This is the upper bone of the spider's front leg, left and right. Measure from the hinge axis. The bone lies in the plane square to that axis: 645 straight out to the knee, 50° down, 170 on, 31° down again. The lower bone, a pipe of 30 outside, takes over 150 past that second corner and needs a 50 mm lap. At the hinge the bone plugs into a sleeve bored 34.3, which ends 150 out, and must seat on the hub behind it, 40 in diameter. The sleeve has two 9 mm holes for M8 screws at 34 and 54, turned 15° from the top, clockwise as seen from the hinge on both sides of the spider; a threaded bar goes inside. Bending near the sleeve is up to 200 N m. The leg's motor has to lift it, so weight counts. Foam will surround it.

A single bent pipe avoids a weld at the knee. The sleeve's bore and the lower bone's 30 mm settle the section: 33.7 outside with a 1.7 wall leaves a 30.3 bore, so the lower pipe slides in once the tube's inner weld seam is dressed flush over the last 50 mm. Its modulus is 1300 mm³, and 200 N m makes 154 MPa, well inside the yield of S355.

Both bends have a 70 mm centre-line radius and are made over a mandrel, as the wall is thin. That leaves 118 straight between them and 130 after the second, enough for the 50 mm lap.

The hinge end is cut as a saddle of 20 mm radius. Seated on the hub, it sets the depth and stops the leg from turning. Two 9 mm holes match the sleeve's. As every bend is in one plane, the saddle is square to it and both sleeves' holes are turned the same way, the same pipe serves both sides. The plug-in end stays unpainted.

The model, in build123d:

```python
"""Thigh pipe 1. Its end is a saddle that seats on the hub, and so sets its depth and the leg's lean.
The hinge axis is z, the bone starts out along x, and its top is toward +y."""

import math
from collections import namedtuple
from build123d import *

SOCKET_PIPE = {"type": "tube", "d": 38, "wall": 3}  # bored out
THICK_PIPE = {"type": "tube", "d": 33.7, "wall": 1.7}  # upper legs; precision tube to EN 10305-3
CLEAR = {4: 4.5, 5: 5.8, 6: 6.6, 8: 9, 10: 11, 12: 13}  # clearance holes by thread
Limb = namedtuple("Limb", "heading rise lean lengths turns pose twist", defaults=(0,))
LEGS = {
    1: Limb(-68.5, 23.5, 0, (645, 170, 460, 460, 245, 275), (50, 31, 10, 0, -40), 0),
    2: Limb(-30.5, 23, 0, (590, 170, 505, 415, 240, 275), (43, 32, 17, 0, -40), 2.5),
    3: Limb(19.5, 32, -5, (555, 170, 570, 410, 220, 275), (49, 36, 46, 0, -67), 1),
    4: Limb(24, 32, -7, (455, 170, 520, 375, 230, 275), (56, 34, 46, 0, -73), 1.5, 9),
}
PIPE_BEND_R = 70
SPLICE = 150
HUB_D = 40
HUB_L = 55
Socket = namedtuple("Socket", "stock pipe start end turn")  # its ends from the hinge; the screws are turned so that a driver passes the lever welded on the hub
LEG_SOCKET = Socket(SOCKET_PIPE, THICK_PIPE, 12, 150, 15)
SOCKET_BOLTS = (34, 54)
THIGH_START = 13


def sin(degrees):
    return math.sin(math.radians(degrees))


def cos(degrees):
    return math.cos(math.radians(degrees))


def tan(degrees):
    return math.tan(math.radians(degrees))


def polar(length, degrees):
    return Vector(length * cos(degrees), length * sin(degrees))


def roll(limb, side):
    """How far a limb is turned in its socket."""
    return limb.lean if side > 0 else -limb.lean - limb.twist


def corners(limb):
    """The corners of a limb's centre line in its own plane, from the hinge to the tip."""
    points, angle = [Vector(0, 0)], 0
    for length, turn in zip(limb.lengths, (*limb.turns, 0)):
        points.append(points[-1] + polar(length, angle))
        angle -= turn
    return points


def toward(a, b, distance):
    return a + (b - a).normalized() * distance


def bent_line(points, radius):
    """Straights through the points, joined by bends of one radius."""
    edges, last = [], points[0]
    for before, corner, after in zip(points, points[1:], points[2:]):
        turn = (corner - before).get_angle(after - corner)
        if turn > 0.01:
            start, end = (toward(corner, other, radius * tan(turn / 2)) for other in (before, after))
            edges += [Edge.make_line(last, start), Edge.make_tangent_arc(start, corner - before, end)]
            last = end
    return Wire([*edges, Edge.make_line(last, points[-1])])


def upper_line(limb):
    root, knee, cap, shin = corners(limb)[:4]
    return [toward(root, knee, THIGH_START), knee, cap, toward(cap, shin, SPLICE)]


def profile(section):
    with BuildSketch() as sketch:
        if "d" in section:
            Circle(section["d"] / 2)
            if "wall" in section:
                Circle(section["d"] / 2 - section["wall"], mode=Mode.SUBTRACT)
        elif "wall" in section:
            RectangleRounded(section["w"], section["h"], section["r"])
            RectangleRounded(section["w"] - 2 * section["wall"], section["h"] - 2 * section["wall"], section["r"] - section["wall"], mode=Mode.SUBTRACT)
        else:
            Rectangle(section["w"], section["h"])
    return sketch.sketch


def swept(section, line):
    outline = Plane(line @ 0, (0, 0, 1), line % 0) * Rot(0, 0, 0 if "d" in section else 90) * profile(section)
    with BuildPart() as bar:
        sweep(outline, line)
    return bar.part


def socket_screws(section, turn):
    """Where a socket's screws enter a pipe that lies along x."""
    return [Rot(turn, 0, 0) * Location((at, section["d"] / 2, 0), (-90, 0, 0)) for at in SOCKET_BOLTS]


n = 1
side = 1

blank, lean = swept(THICK_PIPE, bent_line(upper_line(LEGS[n]), PIPE_BEND_R)), roll(LEGS[n], side)
with BuildPart() as pipe:
    add(blank)
    Cylinder(HUB_D / 2, HUB_L, rotation=(-lean, 0, 0), mode=Mode.SUBTRACT)
    with Locations(*socket_screws(THICK_PIPE, LEG_SOCKET.turn - lean)):
        Cylinder(CLEAR[8] / 2, THICK_PIPE["d"], mode=Mode.SUBTRACT)

result = pipe.part
```
